- Keeps laser dust off a spindle's front bearing, and holds the outer rings in their block.
- Datum: the block's front face.
- Block: recess 50 mm across and 3.4 mm deep, with three M3 threads in its floor on a 40 mm circle.
- Bearing 6002: its outer ring, 32 mm across, stands 0.4 mm proud of that floor. Inside 26 mm lie the seal and the turning inner ring, which must not be touched.
- The shaft turns inside with a 20.4 mm neck. Its 32 mm collar runs 0.5 mm in front of the datum.
- Axial load from the work: up to 50 N.
- 300 a year.

Nothing may stand out of the recess, because the collar runs 0.5 mm away. With the ring 0.4 mm proud, a 3 mm washer lies flush with the block and always rests on the ring before it can reach the floor.

On the bearing side a relief 26 mm across and 0.5 mm deep keeps the washer off the seal and inner ring. It presses only on the outer ring. The 21.5 mm bore leaves 0.55 mm round the turning neck, and the collar in front covers that gap, so dust has to turn a corner to get in.

Three countersunk M3 screws keep their heads below the face. The washer is turned from free-cutting steel, 49.9 mm across, drilled in a jig and blackened. The collar won't pass the bore, so the washer goes on the bare shaft before the bearings.

The part in OpenSCAD (millimetres):

```openscad
// Tail dust washer: z = 0 is its bearing side, and z = 3 lies flush with the block's front face, the datum.

$fn = 192;
eps = 0.01;

CLEAR = 3.4;  // M3
CSK_D = 6.9;
TAIL_BEARING = [15, 32, 9, 20.4];  // 6002: bore, outside, width, inner ring
TAIL_DUST_D = 50;
TAIL_DUST_R = 20;
TAIL_LIP_D = 26;
DUST_T = 3;
DUST_ANGLES = [60, 180, 300];

RING_EDGE = 0.3;
SEAL_ROOM = 0.5;  // the dust washer bears on the outer ring only

// A hole that goes down from z = 0.
module hole(d, depth) {
    translate([0, 0, -depth])
        cylinder(d = d, h = depth + eps);
}

// A hole with a lead-in.
module seat(d, depth, mouth) {
    hole(d, depth);
    translate([0, 0, -mouth])
        cylinder(r1 = d / 2, r2 = d / 2 + mouth + eps, h = mouth + eps);
}

module countersunk(depth) {
    seat(CLEAR, depth, (CSK_D - CLEAR) / 2);
}

module ring(outside, bore, length) {
    ro = outside / 2;
    ri = bore / 2;
    c = RING_EDGE;
    rotate_extrude()
        polygon([
            [ri + c, 0], [ro - c, 0],
            [ro, c], [ro, length - c],
            [ro - c, length], [ri + c, length],
            [ri, length - c], [ri, c]
        ]);
}

difference() {
    ring(TAIL_DUST_D - 0.1, TAIL_BEARING[3] + 1.1, DUST_T);
    mirror([0, 0, 1])
        hole(TAIL_LIP_D, SEAL_ROOM);
    for (a = DUST_ANGLES)
        rotate([0, 0, a])
            translate([TAIL_DUST_R, 0, DUST_T])
                countersunk(DUST_T + eps);
}
```
